- In a cable gland: pushes a rubber seal into its seat and grips the cable's jacket, so that pulls do not reach the crimp.
- Datum: the gland nut's lower end, z = 0, with the nut home.
- Above: the housing's end face at z = 30.5, a ring from 13.8 to 19 across.
- Below: the seal's top face at z = 5.8.
- Round it: the nut's bore, 17.9 at z = 29.3, 17.5 at z = 7.2, then a cone down to 16.2 at z = 5.8.
- Inside: a crimped barrel, 14 across, z 9.5 to 29.5.
- Jacket 13 to 14, ±0.3. On a 14 jacket the nut stops 1 mm short.
- −40 to 125 °C, V-0.
- 100,000 a year.

The nut already has a cone, so the sleeve can turn its travel into grip. I make the sleeve 24.7 long, filling the space between housing and seal, with a 15.6 bore that clears the barrel.

At the lower end ten fingers, parted by slits 1.2 wide and 7 long, carry inward teeth at 13.4. The fingers are 17.2 outside, and the cone closes them to 16.2. The teeth then stand at 12.4 and bite 0.3 mm into a 13 jacket. On a 14 jacket the nut is 1 mm short, the cone barely touches, and the teeth bite the same 0.3 at their free size.

The fingers bend by 0.5 mm, so the plastic is unfilled PA6 V0 and not a glass-filled grade. The outside widens slightly towards the top and the slits are open at the end, so the moulding draws straight off.

The model, in FreeCAD:

```python
"""Clamp sleeve. Stands on the housing's end face and drives the seal into the nut, whose cone closes its toothed fingers on the jacket.
z runs up from the sleeve's lower end, which is at z = 5.8 from the brief's datum"""

from math import radians, tan

import FreeCAD as App
import Part
from FreeCAD import Vector

DRAFT = 0.5
SLOPE = tan(radians(DRAFT))
EDGE, BLEND = 0.3, 0.6  # small chamfers and roundings
SHOULDER = -27
SPIGOT_L = 9
NUT_L = 39.5
LAND_Z = 1.2
CLAMP_D, CLAMP_BORE, TOOTH_D, TOOTH_L, FINGERS, FINGER_L, FINGER_GAP = 17.2, 15.6, 13.4, 1.2, 10, 7, 1.2
SEAL_L = 4.6
AXIS_Z = NUT_L - SHOULDER
CLAMP_Z = LAND_Z + SEAL_L
SPIGOT_END = SHOULDER - SPIGOT_L


def outline(*points):
    """A face with these corners."""
    corners = [Vector(*p) for p in points]
    return Part.Face(Part.makePolygon(corners + corners[:1]))


length, bore, tooth = AXIS_Z + SPIGOT_END - CLAMP_Z, CLAMP_BORE / 2, TOOTH_D / 2
profile = outline((tooth + BLEND, 0, 0), (CLAMP_D / 2, 0, 0), (CLAMP_D / 2 + SLOPE * length, 0, length),
                  (bore + SLOPE * (length - TOOTH_L), 0, length), (bore, 0, TOOTH_L), (tooth, 0, TOOTH_L),
                  (tooth, 0, TOOTH_L - EDGE))
sleeve = profile.revolve(Vector(0, 0, 0), Vector(0, 0, 1), 360)

# gaps between the fingers, narrower towards the top
gap_w = CLAMP_D - TOOTH_D
gap_x = bore - gap_w / 2
foot = FINGER_GAP / 2
top = foot - FINGER_L * tan(radians(2 * DRAFT))
gap = outline((gap_x, -foot, 0), (gap_x, foot, 0), (gap_x, top, FINGER_L),
              (gap_x, -top, FINGER_L)).extrude(Vector(gap_w, 0, 0))
gaps = [gap.rotated(Vector(0, 0, 0), Vector(0, 0, 1), i * 360 / FINGERS) for i in range(FINGERS)]

result = sleeve.cut(gaps)
Part.show(result)
```
